Where a servo's lead leaves its plastic case, something must close the opening against dust, grip the lead and spare it a sharp bend, as a moving bracket pushes the lead aside in use. The opening is a notch 6.1 mm wide and 3.4 mm deep in a 1.2 mm end wall, shut by the flat edge of the next case part, and the lead is three 1.4 mm cores side by side. The bracket passes 15.8 mm outside the wall; we fit 60,000 a year by hand.

Closing the case should do the gripping, so that no clip or knot is needed. The neck is 3.8 mm high in a 3.4 mm notch, and the case squeezes it by 0.4 mm onto the cores. That asks for a soft material: TPE, injection moulded.

A slot of 4.2 × 1.4 mm runs right through and matches the three cores lying side by side. A blade in the mould forms it.

Rims 0.8 mm thick and 8.0 × 4.8 mm overlap the notch on both faces of the wall. They cover its edges against dust and stop the grommet from sliding when the lead is pulled. The neck between them is 1.3 mm long, 0.1 mm more than the wall, so it drops in by hand.

Outside, a tapering tail 7.2 mm long spreads the bend. It ends 8.6 mm short of the passing bracket.

The part in OpenSCAD (millimetres):

```openscad
// Grommet. About the lead's axis, x = 0 at the case's end face.

$fn = 96;
eps = 0.01;

WALL = 1.2;
GROMMET_W = 6.8;
GROMMET_T = 4.0;
GROMMET_L = 7.2;
GROMMET_RIM = 0.8;
// the case squeezes the neck by 0.4 onto the lead, which fills the grommet's slot
NECK_W = 6.0;
NECK_T = 3.8;
SLOT_T = 3.4;
WIRE_D = 1.4;

CORNER_R = 1.0;
TAPER = 3;
END_R = 0.5;

module rounded_rect(w, t, r) {
    offset(r = r) square([w - 2 * r, t - 2 * r], center = true);
}

// Extrudes a profile drawn in YZ along +x, from x
module along_x(x, length) {
    translate([x, 0, 0]) rotate([90, 0, 90]) linear_extrude(length) children();
}

// One corner of the body: a cone along -x with a rounded end
module body_corner() {
    arc_h = GROMMET_L - END_R;
    arc_r = CORNER_R - arc_h * tan(TAPER) - END_R / cos(TAPER);
    steps = 24;
    rotate([0, -90, 0]) rotate_extrude() polygon(concat(
        [[0, 0], [CORNER_R, 0]],
        [for (i = [0:steps])
            let (a = TAPER + (90 - TAPER) * i / steps)
            [arc_r + END_R * cos(a), arc_h + END_R * sin(a)]],
        [[0, GROMMET_L]]
    ));
}

module body() {
    hull()
        for (y = [-1, 1], z = [-1, 1])
            translate([0, y * (GROMMET_W / 2 - CORNER_R), z * (GROMMET_T / 2 - CORNER_R)])
                body_corner();
}

difference() {
    union() {
        body();
        for (x = [-GROMMET_RIM, WALL + 0.1])
            along_x(x, GROMMET_RIM) rounded_rect(NECK_W + 2, SLOT_T + 1.4, 0.6);
        along_x(-eps, WALL + 0.1 + 2 * eps) rounded_rect(NECK_W, NECK_T, 0.4);
    }
    along_x(-GROMMET_L - eps, 2 * (GROMMET_L + eps))
        hull()
            for (y = [-WIRE_D, WIRE_D])
                translate([y, 0]) circle(d = WIRE_D);
}
```
